Two posts form the tower at the end of our robot's forearm. I want one design for both sides. Heights are from the foot, x from the post's back edge.

- Foot and top: M5 screws at x 9 and 56 and a 4 mm dowel at x 31 join it to the forearm and, 258 mm up, to a bridge.
- One post carries a 12 mm wide, 205 mm long rail on its inner face: centre x 51.5, M3 every 25 mm from 64.5 to 239.5. It must be located sideways.
- The other carries a sensor bracket: M3 at x 57, heights 48 and 55.
- A cover screws to the back edge with M4 at heights 169 and 234. Its side wall leaves 11.5 mm for your thickness.

The lift twists the rail in the post's plane with up to 11.4 N m. Weight here costs speed. 60 a year.

One post with every hole saves a second drawing and set-up, so both get the rail's and the bracket's threads. I mill it from 15 mm 6061 plate to 62 × 258 × 10 mm; 10 mm takes M5 threads in the ends and still leaves 1.5 mm to the cover.

The rail is pushed against two 4 mm dowels, 150 mm apart, pressed in beside it. They set it straight without a milled shoulder.

Two windows, 30 mm wide and 92 and 46 mm high, take 0.11 kg out of each post. The 18 mm web between them is there for the cover's lower screw at 169 mm, whose thread would otherwise break into a window; the upper one at 234 mm lies above them.

Beside a window 8 and 24 mm of width remain. The rail sits on the 24 mm strip, which takes the 11.4 N m twist nearly alone: at most 6 × 11,400 / (10 × 24²) = 12 MPa, little for 6061. The windows do cost some stiffness. At mid-height of the taller one, half the twist goes up the strip and half down, and the rail turns by 5,700 × 46 / (69,000 × 11,520) = 0.0003 rad, or 0.03 mm in 100 mm. I accept that for the weight saved. The ends and back edge are drilled in a jig.

The model, in FreeCAD:

```python
"""Upright. Drawn lying: y is its height, and x runs along the forearm, with the post's back edge at x = 194. One post carries the rail on its +z face, and the other the sensor bracket on its -z face."""

import math
import FreeCAD as App
import Part
from FreeCAD import Vector

PITCH = {3: 0.5, 4: 0.7, 5: 0.8, 6: 1, 8: 1.25}
THREAD = {3: 10, 4: 12, 5: 14}  # depth of a blind thread; its pilot is three pitches deeper
LEAD_IN = 0.5  # chamfer at the mouth of a seat
DOWEL, DOWEL_L = 4, 12  # ISO 2338
DOWEL_DEPTH = DOWEL_L / 2 + 1
TIGHT, SLIP = -0.02, 0.02  # on a hole for a pin or bearing that is pressed in (N7), and for one that slips in
FOREARM_L = 275
STROKE, LIFT, OVERRUN = 150, 88, 2.5  # the lift's travel, how far it stands above its lowest place, and the room before each end ring
BELT_ROOM = 1
PULLEY_RIM = 1
LIFT_BELT_W = 12
LIFT_BELT_Z = 34.5
LIFT_FACE = LIFT_BELT_W + BELT_ROOM
ROLL_SENSOR = (FOREARM_L - 24, -24)  # the bracket's sensor, its x and y on the forearm
BRACKET_SCREW_Z = (10, 17)
ROLL_BRACKET_Z = 38
PULLEY_TOP = LIFT_BELT_Z + LIFT_FACE / 2 + PULLEY_RIM
SCREW_COLLAR = (10.1, 24, 2.5)  # hardened; it spreads the locknut's load from the screw's narrow shoulder over the pulley
SCREW_SHOULDER = PULLEY_TOP + SCREW_COLLAR[2]
RING_T = 5
NUT_T = 10
NUT_Z = SCREW_SHOULDER + RING_T + OVERRUN + LIFT
CARRIAGE_T = 30
CARRIAGE_Z = NUT_Z + NUT_T
UPRIGHT_X = (194, 256)
UPRIGHT_T = 10
UPRIGHT_H = 258
UPRIGHT_SCREWS, UPRIGHT_DOWEL = (203, 250), 225
UPRIGHT_WINDOWS, UPRIGHT_WINDOW_X, UPRIGHT_WINDOW_R = [(68, 160), (178, 224)], (202, 232), 8
RAIL_X, RAIL_Z = 245.5, CARRIAGE_Z + CARRIAGE_T / 2 - LIFT + STROKE / 2
RAIL_DATUMS = (-75, 75)
COVER_SCREWS = (169, 234)
RAIL_L = 205  # rail length; cut to order
RAIL_WR = 12  # rail width
RAIL_PITCH = 25  # rail holes' pitch
RAIL_END = 5  # least distance from a rail hole to the rail's end
RAIL_COUNT = int((RAIL_L - 2 * RAIL_END) // RAIL_PITCH) + 1  # rail holes
UP = Vector(0, 0, 1)
FRONT = Vector(0, -1, 0)
BACK = Vector(0, 1, 0)
LEFT = Vector(-1, 0, 0)


def level(points, z):
    return [Vector(x, y, z) for x, y in points]


def turned(profile):
    """A solid of revolution about z, from (radius, z) corners."""
    corners = [Vector(r, 0, z) for r, z in profile]
    face = Part.Face(Part.makePolygon(corners + corners[:1]))
    return face.revolve(Vector(0, 0, 0), Vector(0, 0, 1), 360)


def sink(mouths, face, wall):
    """Tools for a round hole at each mouth of a face that looks along `face`; wall lists (radius, depth) from the mouth inward."""
    tool = turned([(0, 0), *((r, -z) for r, z in wall), *([(0, -wall[-1][1])] if wall[-1][0] else [])][::-1])
    turn = App.Rotation(Vector(0, 0, 1), face)
    return [tool.transformed(App.Placement(mouth, turn).toMatrix()) for mouth in mouths]


def point(d):
    """Length of a 118 degree drill point."""
    return d / 2 / math.tan(math.radians(59))


def predrill(d):
    """The drill that goes before a reamer."""
    return round(d) - (0.1 if d < 5 else 0.2)


def plain(mouths, face, d, depth):
    return sink(mouths, face, [(d / 2, 0), (d / 2, depth)])


def seat(mouths, face, d, depth, lead=LEAD_IN):
    """A bore for a pilot or bearing, with its lead-in."""
    return sink(mouths, face, [(d / 2 + lead, 0), (d / 2, lead), (d / 2, depth)])


def reamed(mouths, face, d, depth):
    """A blind hole for a pin, with its lead-in and the drill's end."""
    r = predrill(d) / 2
    return sink(mouths, face, [(d / 2 + 0.3, 0), (d / 2, 0.3), (d / 2, depth), (r, depth), (r, depth + 1), (0, depth + 1 + point(2 * r))])


def tapped(mouths, face, m, depth=None):
    """A blind thread and its pilot hole."""
    depth, r = depth or THREAD[m], (m - PITCH[m]) / 2
    return sink(mouths, face, [(m / 2, 0), (m / 2, depth), (r, depth), (r, depth + 3 * PITCH[m]), (0, depth + 3 * PITCH[m] + point(2 * r))])


RAIL_HOLES = [(RAIL_X, RAIL_Z + (k - (RAIL_COUNT - 1) / 2) * RAIL_PITCH) for k in range(RAIL_COUNT)]
RAIL_DOWELS = [(RAIL_X - (RAIL_WR + DOWEL) / 2, RAIL_Z + z) for z in RAIL_DATUMS]
ROLL_BRACKET_HOLES = [(ROLL_SENSOR[0], ROLL_BRACKET_Z + z) for z in BRACKET_SCREW_Z]
COVER_THREAD = 9


def upright_windows():
    windows = []
    for low, high in UPRIGHT_WINDOWS:
        window = Part.makeBox(UPRIGHT_WINDOW_X[1] - UPRIGHT_WINDOW_X[0], high - low, 2 * UPRIGHT_T, Vector(UPRIGHT_WINDOW_X[0], low, -UPRIGHT_T))
        corners = [e for e in window.Edges if e.BoundBox.ZLength > UPRIGHT_T]
        windows.append(window.makeFillet(UPRIGHT_WINDOW_R, corners))
    return windows


post = Part.makeBox(UPRIGHT_X[1] - UPRIGHT_X[0], UPRIGHT_H, UPRIGHT_T, Vector(UPRIGHT_X[0], 0, -UPRIGHT_T / 2))
cuts = upright_windows()
cuts += plain(level(RAIL_HOLES + ROLL_BRACKET_HOLES, UPRIGHT_T / 2), UP, 3, UPRIGHT_T)  # M3
cuts += seat(level(RAIL_DOWELS, UPRIGHT_T / 2), UP, DOWEL + TIGHT, UPRIGHT_T, 0.3)
for y, face in ((0, FRONT), (UPRIGHT_H, BACK)):
    cuts += tapped([Vector(x, y, 0) for x in UPRIGHT_SCREWS], face, 5)
    cuts += reamed([Vector(UPRIGHT_DOWEL, y, 0)], face, DOWEL + SLIP, DOWEL_DEPTH)
cuts += tapped([Vector(UPRIGHT_X[0], y, 0) for y in COVER_SCREWS], LEFT, 4, COVER_THREAD)

result = post.cut(cuts)
Part.show(result)
```
